- Job: guide, lock and stop the sliding arm that sets the hip width of a powered exoskeleton. One design must serve left and right; 6,000 a year.
- Datum: the slide's axis and the socket's outer face.
- The arm is a 25 mm h9 tube. It reaches 110 mm behind the face when in, and slides out by 40.
- The tube has two lengthwise grooves, above and below, 5.1 mm wide with floors at radius 11.25. With the arm in, they start 7 mm behind the face. They are open at the tube's inner end, where they flare over the last 2 mm. Their flanks rise 0.8 mm from the floors; above that the edges are broken.
- A third groove, at the rear, stops against an M4 dog point screw set 4.5 mm behind the face.
- The socket is held in a tube of 29 mm bore and 32 outside, which ends 9 mm behind the face. Two 3 mm pins enter from below, 45 and 52 mm behind the face.
- A hand cam pulls on an upright M3 bolt, 22 mm forward of the axis, with about 1,000 N.
- Twist: 20 N m either way. The slide is greased.

Guide and clamp are one piece, turned from 7075-T6 and hard anodised so that the aluminium tube can slide in it. The socket is 70 mm long, so the tube still fills it when the arm is fully out.

Two broached splines, 5 mm wide, take the twist. With 54 mm engaged and 0.65 mm of flank, 20 N m gives 853 N / 35 mm² = 24 MPa. The clamp then only has to remove play and hold the arm lengthwise, which the splines don't. The bore is 25.14 mm, which leaves about 0.1 mm after anodising.

The 9 mm collar has a 2.5 mm slit between two ears for the bolt. A 2 mm slot behind it frees about three quarters of its width, so the jaws can close. The rest stays fixed and holds the stop screw's thread.

The body is 28.8 mm across, with shallow waists at 27.4. The first waist traps adhesive before it reaches the jaws. The pin holes pass through both splines, so the same piece fits either side.

The part in CadQuery (millimetres):

```python
"""Slide socket. The origin is on the slide's axis in the outer face, z outward and x forward; y points up on the right side and down on the left. Splined guide and slit collar in one; it is bonded into the tube that holds it, where two pins in its lower spline clock and retain it. The jaws are drawn as machined, before the cam draws them in."""

import cadquery as cq

RIGHT, LEFT = 1, -1
SIDES = (RIGHT, LEFT)
COLLAR_D, COLLAR_W, COLLAR_SLIT = 35, 9, 2.5
SOCKET_L, SOCKET_D, SOCKET_BORE = 70, 28.8, 25.14  # anodised, the bore has 0.1 of play
WAIST_D, SOCKET_WAISTS = 27.4, [(13, 16), (26, 42), (55, 60)]  # adhesive goes on the lands behind the first and the last; the first traps what is wiped toward the jaws
SOCKET_PIN = (3, 4, 5.2, 1.8)
SOCKET_PINS = (45, 52)
JAW_RELIEF = (-9, 2)  # the slot that frees three quarters of the collar: where it ends, and its width
SPLINE_W, SPLINE_R, SPLINE_FROM, SPLINE_LEAD = 5, 11.4, 12, 2
STOP_SCREW = (4, 6, 2.5, 1.3)
STOP_AT = COLLAR_W / 2
CLAMP_X, CLAMP_EAR, CLAMP_EAR_END, CLAMP_HOLE = 22, 6, 26.5, 3.4  # bolt's place, half the height over the ears, their tip


def slab(x, y, z):
    """A box between the pairs of limits."""
    return cq.Workplane().box(x[1] - x[0], y[1] - y[0], z[1] - z[0], centered=False).translate((x[0], y[0], z[0]))


def turned(points):
    """A solid turned about z from its (r, z) half section."""
    return cq.Workplane("XZ").polyline(points).close().revolve(360, (0, 0), (0, 1))


def collar():
    ears = slab((0, CLAMP_EAR_END), (-CLAMP_EAR, CLAMP_EAR), (-COLLAR_W, 0)).edges("|Z and >X").fillet(1)
    root = ((COLLAR_D / 2) ** 2 - CLAMP_EAR**2) ** 0.5
    return (
        cq.Workplane()
        .circle(COLLAR_D / 2)
        .extrude(-COLLAR_W)
        .union(ears)
        .edges("|Z")
        .edges(cq.selectors.BoxSelector((root - 0.1, -COLLAR_D, -COLLAR_W), (root + 0.1, COLLAR_D, 0)))
        .fillet(1.5)
    )


SOCKET_MOUTH = [(SOCKET_BORE / 2 + 0.8, 0), (SOCKET_BORE / 2, -0.8)]
SPLINE_NOSE = [(SOCKET_BORE / 2, -SPLINE_FROM), (SPLINE_R - 0.2, -SPLINE_FROM - SPLINE_LEAD)]


def spline(side):
    root = SOCKET_BORE / 2 + 0.5
    nose = turned([(0, 0), (SOCKET_BORE / 2, 0), *SPLINE_NOSE, (0, SPLINE_NOSE[1][1])])
    return slab((-SPLINE_W / 2, SPLINE_W / 2), sorted((side * SPLINE_R, side * root)), (-SOCKET_L, -SPLINE_FROM)).cut(nose)


guide = (
    cq.Workplane(origin=(0, 0, -COLLAR_W))
    .circle(SOCKET_D / 2)
    .extrude(COLLAR_W - SOCKET_L)
    .faces("<Z")
    .edges()
    .chamfer(0.6)
)
socket = collar().union(guide)

for start, end in SOCKET_WAISTS:
    socket = socket.cut(cq.Workplane(origin=(0, 0, -end)).circle(COLLAR_D / 2).circle(WAIST_D / 2).extrude(end - start))

socket = socket.cut(turned([(0, 0), *SOCKET_MOUTH, (SOCKET_BORE / 2, -SOCKET_L), (0, -SOCKET_L)]))

for side in SIDES:
    socket = socket.union(spline(side))

clamp_hole = cq.Workplane("XZ").center(CLAMP_X, -COLLAR_W / 2).circle(CLAMP_HOLE / 2).extrude(CLAMP_EAR, both=True)
stop_hole = cq.Workplane("YZ").center(0, -STOP_AT).circle(STOP_SCREW[0] / 2).extrude(-COLLAR_D)
pin_holes = (
    cq.Workplane("XZ")
    .pushPoints([(0, -along) for along in SOCKET_PINS])
    .circle(SOCKET_PIN[0] / 2)
    .extrude(COLLAR_D / 2, both=True)
)

result = (
    socket.cut(slab((0, CLAMP_EAR_END), (-COLLAR_SLIT / 2, COLLAR_SLIT / 2), (-COLLAR_W, 0)))
    .cut(slab((JAW_RELIEF[0], COLLAR_D), (-COLLAR_D, COLLAR_D), (-COLLAR_W - JAW_RELIEF[1], -COLLAR_W)))
    .cut(clamp_hole)
    .cut(stop_hole)  # M4
    .cut(pin_holes)  # through both splines, so that it serves either side
)
```
